This link joins the shoulder and elbow of a 6 kg welding robot; 1,500 a year. The origin is on the shoulder axis, z runs to the elbow axis at 580 mm, x is forward and y runs along both axes.

Two gearboxes seat on the plane y = -97, and turret and elbow housing turn at y = -95, so stay outside that plane. The shoulder gearbox has a 151 mm pilot and twelve M8 screws on a 168 mm circle. The elbow's has 113 mm and sixteen M5 on 123 mm. Both are greased from outside.

Stop pins of 30 mm are pressed in at x = -9, z = 132, 50 mm deep, and at x = -49, z = 504.5, 36 mm deep. They see 32 kN at 25 mm and 26 kN at 14 mm from the plane. A cable guard stands on four M5 posts at y = -168: at x = -82 and -24 for z = 178, and at x = -72 and -14 for z = 405.

Peak torque is 1,500 N m at the shoulder and 610 at the elbow. Keep it light, as the shoulder motor lifts it.

The shoulder lifts this part, so it is aluminium, A356 in the T6 temper. The load also lies to one side and twists it, which calls for a closed box. I cast it in a permanent die round a sand core, with 7 mm walls.

At mid-length the box is 143 mm wide and 67 deep. With its front edge chamfered, its section modulus is about 85 cm³, so the motor's full 1,500 N m gives only some 18 MPa there. A hard run into the shoulder's stop bends it more: 32 kN at 132 mm from the axis is 4.2 kN m, or some 50 MPa. That is still no more than a third of the alloy's yield strength. Three 56 mm holes in the inner wall hold the core and let the sand out. They lie near the middle of the width, where bending stress is low.

Hubs of 100 and 72 mm radius take the gearboxes. The stop pins' bosses join both walls, so their force doesn't bend one wall alone.

Both gearbox seats, their threads and the pin bores are milled from the same side, which keeps the two axes parallel. A grease port opens at the middle of each hub. The flat sealing ring under its plug is 14 mm across and may weep on a cast skin, so each port has a milled spot face, 16 mm across. It is 2 mm deep, like the stock on the other milled faces, as a cut of 0.5 mm could leave skin where the casting runs low. The hub is still 11 mm thick there, and the plug reaches 7 mm into it.

CAD program (CadQuery, mm):

```python
"""Upper arm."""

import math
import cadquery as cq

PITCH = {3: 0.5, 4: 0.7, 5: 0.8, 6: 1, 8: 1.25, 10: 1.5, 12: 1.75, 14: 2}
CENTRE = [(0, 0)]
DRAFT = 1.5
DRILL_POINT = 140
NOTCH_WIDTH = 4


def polar(r, angle, about=(0, 0)):
    return about[0] + r * math.cos(math.radians(angle)), about[1] + r * math.sin(math.radians(angle))


def circle_of(n, pcd, start=0, about=(0, 0)):
    return [polar(pcd / 2, start + 360 * k / n, about) for k in range(n)]


UPPER_ARM = 580
ARM_Y = -97  # inner face of the upper arm, where both reducers seat
ELBOW = (0, UPPER_ARM)
J2_PCD, J2_COUNT, J2_PILOT = 168, 12, 151
J3_PCD, J3_COUNT, J3_PILOT = 123, 16, 113
STOP_SHANK = 30
STOP_BOSS_R = 24
ARM_OUT_Y, HUB_Y, ARM_WALL, SHOULDER_HUB_R, ELBOW_HUB_R, DIE_STOCK = -165, -138, 7, 100, 72, 2
ARM_ROWS = [  # z, back edge, front edge, outer face
    (-24, -84, 84, -128), (45, -103, 68, -158), (114, -114, 40, -165), (183, -122, 25, -165), (252, -125, 18, -165),
    (321, -124, 19, -165), (390, -119, 25, -165), (459, -107, 38, -165), (528, -83, 56, -158), (597, -56, 58, -128)]
ARM_SCOOPS = [((-28, -24), 72, 80), (ELBOW, 66, 40)]  # centre, radius, rise
ARM_CORE_HOLES, ARM_CORE_D = [(-50, 180), (-53, 300), (-44, 420)], 56
ARM_BOSSES = [(-108, 124), (14, 146), (-99, 462), (16, 434)]
GUARD_SPOTS = [(-82, 178), (-24, 178), (-72, 405), (-14, 405)]
ARM_STOPS = [(polar(132, 94), 50), (polar(90, -123, ELBOW), 36)]  # centre, depth
ARM_FIXING_AT = (-100, 196)


def rounded(points, z):
    """The wire of a polygon (x, y, corner radius) at a height."""
    bends = []
    for before, (x, y, r), after in zip(points[-1:] + points[:-1], points, points[1:] + points[:1]):
        corner = cq.Vector(x, y)
        a, b = ((cq.Vector(*p[:2]) - corner).normalized() for p in (before, after))
        centre = corner + (a + b) * (r / abs(a.cross(b).z))
        reach = (centre - corner).dot(a)
        bends.append((corner + a * reach, centre - (a + b).normalized() * r, corner + b * reach, r))
    outline = cq.Workplane("XY", origin=(0, 0, z)).moveTo(bends[0][0].x, bends[0][0].y)
    for (_, middle, end, r), following in zip(bends, bends[1:] + bends[:1]):
        if r:
            outline = outline.threePointArc((middle.x, middle.y), (end.x, end.y))
        outline = outline.lineTo(following[0].x, following[0].y)
    return outline.close().val()


def turned(section, spots, level=0, out=1):
    """Bodies turned about Y from a half section (r, height), with the height running out from a level."""
    body = (
        cq.Workplane("XY")
        .polyline([(r, level + out * h) for r, h in section])
        .close()
        .revolve(360, (0, 0, 0), (0, 1, 0))
        .rotate((0, 0, 0), (0, 1, 0), out * 250)
        .val()
    )
    return cq.Workplane(obj=cq.Compound.makeCompound([body.translate(cq.Vector(u, 0, v)) for u, v in spots]))


def drafted(spots, r, start, end, edge=0, draft=DRAFT):
    """Round bosses drawn from one level to another with draft, their far edge rounded."""
    far = r - abs(end - start) * math.tan(math.radians(draft))
    body = turned([(0, start), (r, start), (far, end), (0, end)], spots)
    return body.faces("<Y").edges().fillet(edge) if edge else body


def rods(spots, d, start=-200, end=0):
    return cq.Workplane("XZ", origin=(0, end, 0)).pushPoints(spots).circle(d / 2).extrude(end - start)


def bore(spots, d, top, floor, lead=0, out=1):
    r, depth = d / 2, abs(top - floor)
    mouth = [(r, -lead), (r + lead, 0)] if lead else [(r, 0)]
    return turned([(0, 0), (0, -depth), (r, -depth)] + mouth, spots, top, out)


def tapped(spots, d, top, depth, through=False, pitch=None, out=1):
    pitch = pitch or PITCH[d]
    r, core = d / 2, (d - pitch) / 2
    drilled = depth + (0.5 + 3.5 * pitch if through else 2 * pitch)  # how deep the drill's full diameter goes
    thread = depth + 2 * pitch * through
    tip = drilled + core / math.tan(math.radians(DRILL_POINT / 2))
    return turned([(0, 0), (0, -tip), (core, -drilled), (core, -thread), (r, -thread), (r, 0)], spots, top, out)


def zero_notch(centre, angle, inner, outer, top, depth=4):
    """One of the two notches across a joint. With the axis at zero, a 4 mm gauge lies in both."""
    return (
        cq.Workplane("XZ", origin=(0, top + 0.5, 0))
        .pushPoints([polar((inner + outer) / 2, angle, centre)])
        .slot2D(outer - inner + NOTCH_WIDTH, NOTCH_WIDTH, angle)
        .extrude(depth + 0.5)
    )


def arm_beam(wall=0):
    """The curved beam: a box section with a broad chamfer along its outer front edge."""
    sections = []
    for z, back, front, outer in ARM_ROWS:
        inner, r = ARM_Y - 1 - wall, 5 * bool(wall)
        sections.append(rounded([(back + wall, inner, r), (back + wall + 2, outer + wall, 12 - wall), (front - 34, outer + wall, 14),
                                 (front - wall - 2, outer + wall + (ARM_Y - outer - 24) * 0.36, 10 - wall), (front - wall, inner, r)], z))
    return cq.Workplane(obj=cq.Solid.makeLoft(sections))


def scoop(at, r, rise, wall=0):
    """The dished run-out of the beam round a hub."""
    return turned([(0, 0), (r, 0), (r + rise * 1.5, rise), (0, rise)], [at], HUB_Y + 1.2 * wall, -1)


def upper_arm_body():
    face = ARM_Y - 1
    body = (
        arm_beam()
        .union(drafted(CENTRE, SHOULDER_HUB_R, face, HUB_Y - 1, 16))
        .union(drafted([ELBOW], ELBOW_HUB_R, face, HUB_Y - 1, 11))
    )
    for at, r, rise in ARM_SCOOPS:
        body = body.cut(scoop(at, r, rise))
    body = (
        body
        .union(drafted(ARM_BOSSES, 11, face, ARM_OUT_Y - 3 - DIE_STOCK))
        .union(drafted(GUARD_SPOTS, 9, ARM_OUT_Y + 10, ARM_OUT_Y - 3 - DIE_STOCK, draft=5))
    )
    for at, r in ((CENTRE[0], SHOULDER_HUB_R - 2), (ELBOW, ELBOW_HUB_R - 2), *[(at, STOP_BOSS_R) for at, _ in ARM_STOPS]):  # raised seats
        body = body.union(drafted([at], r, face, ARM_Y + DIE_STOCK, draft=10))
    # pockets
    for at, pilot in ((CENTRE[0], J2_PILOT), (ELBOW, J3_PILOT)):
        body = body.cut(drafted([at], pilot / 2 - 2.5, ARM_Y + DIE_STOCK, HUB_Y + 13, 5, draft=2))
    for at, depth in ARM_STOPS:
        body = body.cut(drafted([at], STOP_SHANK / 2 - DIE_STOCK, ARM_Y + DIE_STOCK, ARM_Y - depth + DIE_STOCK, 3))
    return body


def upper_arm_core():
    core = (
        arm_beam(ARM_WALL)
        .intersect(cq.Workplane("XY").box(250, 200, UPPER_ARM - 90, centered=False).translate((-150, -200, 46)))
        .cut(rods(CENTRE, 2 * SHOULDER_HUB_R - 12))
        .cut(rods([ELBOW], 2 * ELBOW_HUB_R - 4))
    )
    for at, r, rise in ARM_SCOOPS:
        core = core.cut(scoop(at, r, rise, ARM_WALL))
    return (
        core
        .cut(rods([at for at, _ in ARM_STOPS], 2 * STOP_BOSS_R))  # the stops' bosses join both walls
        .cut(rods(ARM_BOSSES, 20, -200, ARM_OUT_Y + 16))
        .union(rods(ARM_CORE_HOLES, ARM_CORE_D, ARM_Y - 20, ARM_Y + 24))
    )


piece = upper_arm_body().cut(upper_arm_core())

# hub faces
piece = piece.cut(cq.Workplane("XZ", origin=(0, ARM_Y, 0)).center(0, 275).rect(400, 890).extrude(-(DIE_STOCK + 0.5)))

# reducer and stop seats
piece = piece.cut(bore(CENTRE, J2_PILOT, ARM_Y, ARM_Y - 20, 1))
piece = piece.cut(bore([ELBOW], J3_PILOT, ARM_Y, ARM_Y - 20, 1))
for at, depth in ARM_STOPS:
    piece = piece.cut(bore([at], STOP_SHANK, ARM_Y, ARM_Y - depth, 0.5))

# threads and zero notches of the inner face
piece = (
    piece
    .cut(tapped(circle_of(J2_COUNT, J2_PCD, 180 / J2_COUNT), 8, ARM_Y, 19))
    .cut(zero_notch((0, 0), 0, 94, 103, ARM_Y))
    .cut(zero_notch(ELBOW, 90, 68, 75, ARM_Y))
    .cut(tapped([ARM_FIXING_AT], 10, ARM_Y - 1, ARM_WALL, True))  # for the user's fittings
    .cut(tapped(circle_of(J3_COUNT, J3_PCD, 180 / J3_COUNT, ELBOW), 5, ARM_Y, 13))
)

# boss faces
piece = piece.cut(cq.Workplane("XZ", origin=(0, ARM_OUT_Y - 3, 0)).center(-50, 295).rect(300, 490).extrude(DIE_STOCK + 0.5))

# guard threads, boss threads, plug seats and grease ports
piece = (
    piece
    .cut(tapped(GUARD_SPOTS, 5, ARM_OUT_Y - 3, 14, True, out=-1))
    .cut(tapped(ARM_BOSSES, 6, ARM_OUT_Y - 3, 8, out=-1))
    .cut(bore(CENTRE + [ELBOW], 16, HUB_Y, HUB_Y + DIE_STOCK, out=-1))  # the plugs' flat sealing rings would weep on the cast skin
    .cut(tapped(CENTRE + [ELBOW], 10, HUB_Y + DIE_STOCK, 12, True, 1, out=-1))
)

result = piece
```
